Two small vibrating feeders bring loose metal parts to a robot. Design the sprung structure between the fixed base and the shaken tray; two a year.

Origin: front end of the base, in the middle, at the table's level. The base's top is at z = 7, with an M3 screw from below at y = 61. An electromagnet, 10 in diameter and 10 high, stands at y = 40, held by an M3 screw from below. It attracts a 6 × 3 disc magnet across a 1 mm gap.

The tray's underside is at z = 32.6. It is 17 wide, y = 8 to 77, weighs under 10 g, and is fixed by M2 screws at x = ±4.3, y = 47 and 73. It should throw parts to the rear and up, at roughly 100 Hz.

A circuit board, 1.6 thick, stands across the front from y = 0 to 1.6, with M2 screws at z = 13 and 32. People will knock the tray while refilling it, and that must not break anything.

Separate springs would need clamping at both ends, so I make foot, leaves and table in one piece. PA12 bends repeatedly without cracking, and powder printing needs no supports under the table. It is printed on its side, so the leaves bend along the layers.

Two leaves, 10 wide and 0.94 thick (1 measured along y), lean forward 20° as they rise 15. A pull from the magnet swings the table forward and down, and the release throws parts to the rear and up. Together they have about 7 N/mm; with some 14 g moving, that gives about 110 Hz. The drive can be tuned to it.

Knocks are caught after 1 mm. Rearward, a lug under the table meets a pillar on the foot. Forward, the tray meets the board's post, which rises to z = 36 for that. At 1 mm the leaves see about 20 MPa, well within PA12.

The magnet sits in a boss under the table at y = 40. Holes for threaded inserts take the M2 screws and the base's M3.

The part in build123d (millimetres):

```python
"""Feeder frame. Foot, board post, two leaning leaves and the table that they let shake, in one piece."""

import math
from build123d import *

CLEAR = {2: 2.2, 2.5: 2.9, 3: 3.4, 4: 4.5, 5: 5.5}
INSERT_L = {2: 3, 3: 4, 4: 6, 5: 6}  # heat-set inserts, in holes of d + 1
PCB_T = 1.6
MAGNET_D = 6
MAGNET_H = 3
FEEDER_BASE = (18.5, 92, 7)
COIL_Y = 40
FRAME_SCREW_Y = 61
FRAME_W, FRAME_FOOT_Z, FRAME_END, POST_T, POST_TOP = 10, 12.5, 75.5, 5.4, 36
LEAF_Y, LEAF_T, LEAF_LEAN = (24, 70), 1, 20
BUFFER_Y, BUFFER_W, BUFFER_GAP = 51, 4, 1
TABLE_W, TABLE_Y, TABLE_Z = 14.5, (11, 76.5), (27.5, 32.6)
COIL_L = 10
COIL_GAP = 1
GUIDE_SCREW_X = 4.3
GUIDE_SCREW_Y = (47, 73)
BOARD_Z = 10
BOARD_HOLE_Y = (3, 22)
POST_HOLE_DEEP = INSERT_L[2] + 1  # for the board's inserts
UP = (0, 0, 1)
RIGHT = (1, 0, 0)
AFT = (0, 1, 0)
STANDING = (Align.CENTER, Align.CENTER, Align.MIN)
SIDES = (-1, 1)


def facing(point, way):
    """A place whose z points along way."""
    return Plane(point, AFT if way[0] else RIGHT, way).location


def block(x, y, z, mode=Mode.ADD):
    with Locations((x[0], y[0], z[0])):
        Box(x[1] - x[0], y[1] - y[0], z[1] - z[0], align=Align.MIN, mode=mode)


def rods(points, way, d, length, mode=Mode.ADD):
    with Locations(*[facing(p, way) for p in points]):
        Cylinder(d / 2, length, align=STANDING, mode=mode)


def holes(points, way, d, depth):
    rods(points, way, d, depth, Mode.SUBTRACT)


def insert_holes(points, way, size):
    holes(points, way, size + 1, INSERT_L[size] + 2)


def about(width, middle=0):
    return middle - width / 2, middle + width / 2


def level(points, z):
    return [(x, y, z) for x, y in points]


GUIDE_SCREWS = [(s * GUIDE_SCREW_X, y) for s in SIDES for y in GUIDE_SCREW_Y]
ARMATURE_Z = FRAME_FOOT_Z + COIL_L + COIL_GAP

foot, lean = FEEDER_BASE[2], (TABLE_Z[0] - FRAME_FOOT_Z) * math.tan(math.radians(LEAF_LEAN))
with BuildPart() as frame:
    block(about(FRAME_W), (PCB_T, FRAME_END), (foot, FRAME_FOOT_Z))
    block(about(FRAME_W - 3), (PCB_T, PCB_T + POST_T), (foot, POST_TOP))
    with BuildSketch(Plane.YZ):
        for y in LEAF_Y:
            Polygon((y, FRAME_FOOT_Z), (y + LEAF_T, FRAME_FOOT_Z), (y + LEAF_T - lean, TABLE_Z[0]), (y - lean, TABLE_Z[0]), align=None)
    extrude(amount=FRAME_W / 2, both=True)
    block(about(TABLE_W), TABLE_Y, TABLE_Z)
    # A knock is caught before the leaves yield: rearward by this lug on its pillar, forward by the tray on the post.
    block(about(FRAME_W), (BUFFER_Y, BUFFER_Y + BUFFER_W + 1), (foot, TABLE_Z[0] - 2 * BUFFER_GAP))
    block(about(BUFFER_W), (BUFFER_Y - BUFFER_GAP - BUFFER_W, BUFFER_Y - BUFFER_GAP), (ARMATURE_Z, TABLE_Z[0]))
    rods([(0, COIL_Y, ARMATURE_Z + 1)], UP, FRAME_W - 1, TABLE_Z[0] - ARMATURE_Z)
    holes([(0, COIL_Y, ARMATURE_Z)], UP, MAGNET_D + 0.2, MAGNET_H)
    holes([(0, COIL_Y, foot)], UP, CLEAR[3], FRAME_FOOT_Z - foot)
    insert_holes([(0, FRAME_SCREW_Y, foot)], UP, 3)
    holes([(0, PCB_T, BOARD_Z + z) for z in BOARD_HOLE_Y], AFT, 3, POST_HOLE_DEEP)
    holes(level(GUIDE_SCREWS, TABLE_Z[0]), UP, 3, TABLE_Z[1] - TABLE_Z[0])

result = frame.part
```
